- Job: a cross member in the floor frame of a laser cutting table. It ties the two long rails together and carries the floor.
- Long rails: inner faces 1,273.9 mm apart, 40 mm high, undersides 150 mm above the workshop floor. The joint must be flush above and below.
- Floor: 3 mm sheets lie on top. Two of them meet over the middle rail with a 1 mm gap, and both edges need support.
- Load: two slag trays of up to 50 kg each, centred 400 mm either side of the rail's middle.
- At each end of the table, a sheet wall is also joined to the outer side of the last cross member.
- Surroundings: dry workshop, warm dust.
- Need: 300 a year.

The rail has to fill a fixed gap at a fixed height, so a sawn length of S235 box section does the job with two square cuts and no machining. I take 60 x 40 x 3 mm, laid flat, and cut it to 1,273.9 mm.

The 40 mm height brings it flush with the long rails. The 60 mm width, less its rounded corners, gives each floor sheet about 23 mm of flat support at the middle seam.

Strength is no issue. Each tray puts 490 N on the rail, 237 mm from its end, which gives 116 N m. The section modulus, less the rounded corners, is 6,720 mm³, so the stress is about 17 MPa. The closed section also resists twist when the table is lifted unevenly.

The part in CadQuery (millimetres):

```python
"""Cross rail, drawn on end about its middle: its length runs along z, its width along x, and y points up once it is fitted."""

import cadquery as cq

TABLE_W = 1400
SHEET = 3.04
INNER_W = TABLE_W - 2 * SHEET
RAIL_W = 60
RAIL_H = 40
RAIL_WALL = 3
w = RAIL_W
h = RAIL_H
wall = RAIL_WALL
r = 2 * RAIL_WALL
length = INNER_W - 2 * RAIL_W

bore = (
    cq.Workplane("XY")
    .box(w - 2 * wall, h - 2 * wall, length)
    .edges("|Z")
    .fillet(r - wall)
)

result = cq.Workplane("XY").box(w, h, length).edges("|Z").fillet(r).cut(bore)
```
